If someone trips over a charging cable, the pull must end at the jacket and not at the crimped conductors. This part holds the jacket inside the connector's handle.

- Pull: 200 N along the cable.
- Cable: 16 mm across, smooth polyurethane jacket.
- Datum: the cable's axis, midway between two bosses in the handle.
- Bosses: 13 mm to each side. Their end faces lie 2 mm past the axis, on the clamp's side, and take 2.9 mm tapping screws with 5.5 mm heads.
- The handle is bent, so the cable leans 25° from square to these screws.
- On the far side, two ribs of the handle, 6 mm apart, support the jacket.
- Room: 38 mm wide, and 18 mm from the cable's axis.
- The connector may be dropped 1 m onto concrete.
- 20,000 a year.

On a smooth jacket friction alone is uncertain, so this clamp bites. Two teeth, 6 mm apart like the ribs opposite, press 2.4 mm into the jacket.

It is injection moulded in PA6-GF30, stiff enough for thin teeth. Each is 1.6 mm thick, stands 2.6 mm out of the arch and is rooted along about 20 mm. With half the pull at its very edge, it bends at 100 x 2.6 / (20 x 1.6² / 6) = 30 MPa, which the material bears. How well the jacket itself holds has to be tested.

The arch's 16.4 mm bore leans 25° with the cable. The teeth stand parallel to the screws instead, because that is the way the mould opens.

The squeezed jacket pushes the arch away from its screws. A 3 mm rib across the top, 15 mm high from the underside of the feet, stiffens it. The feet are 4 mm thick, and 6 mm recesses in the rib's ends make room for the screw heads.

CAD program (CadQuery, mm):

```python
"""Cable clamp. The origin is midway between the screws on the underside of the feet, with z away from the cable, whose axis passes 2 mm below."""

import math
import cadquery as cq

DRAFT = 1
CABLE_D = 16
CLAMP_X, CLAMP_T, CLAMP_SEAT, ARCH_D, ARCH_BORE = 13, 4, 2, 21, CABLE_D + 0.4  # CLAMP_SEAT is from the cable's axis to the feet
TOOTH = 1.6
TOOTH_PITCH = 6
BITE = 2.4
BEND = 25


def clamp_axis(lean):
    a = math.radians(lean)
    return cq.Plane(origin=(0, 0, -CLAMP_SEAT), xDir=(1, 0, 0), normal=(0, -math.cos(a), math.sin(a)))


lean = BEND

axis = clamp_axis(lean)
screws = [(CLAMP_X, 0), (-CLAMP_X, 0)]

arch = cq.Workplane(axis).circle(ARCH_D / 2).extrude(15, both=True)
outline = (
    cq.Workplane("XY")
    .slot2D(2 * CLAMP_X + 8, TOOTH_PITCH + TOOTH + 2)
    .extrude(14, taper=DRAFT)
)
rib = cq.Workplane("XY").slot2D(2 * CLAMP_X, 3).extrude(15, taper=DRAFT)

teeth = (
    cq.Workplane("XY")
    .pushPoints([(0, -TOOTH_PITCH / 2), (0, TOOTH_PITCH / 2)])
    .rect(ARCH_D, TOOTH)
    .extrude(14, taper=-DRAFT)
)
bore = cq.Workplane(axis).circle(ARCH_BORE / 2).extrude(15, both=True).cut(teeth)
cable = cq.Workplane(axis).moveTo(0, -BITE).circle(CABLE_D / 2).extrude(15, both=True)

holes = cq.Workplane("XY").pushPoints(screws).circle(3.2 / 2).extrude(14)
heads = (
    cq.Workplane("XY", origin=(0, 0, CLAMP_T))
    .pushPoints(screws)
    .circle(6 / 2)
    .extrude(14, taper=-DRAFT)
)

result = (
    cq.Workplane("XY")
    .box(40, 12, CLAMP_T, centered=(True, True, False))
    .union(arch)
    .intersect(outline)
    .union(rib)
    .cut(bore)
    .cut(cable)
    .cut(holes)
    .cut(heads)
)
```
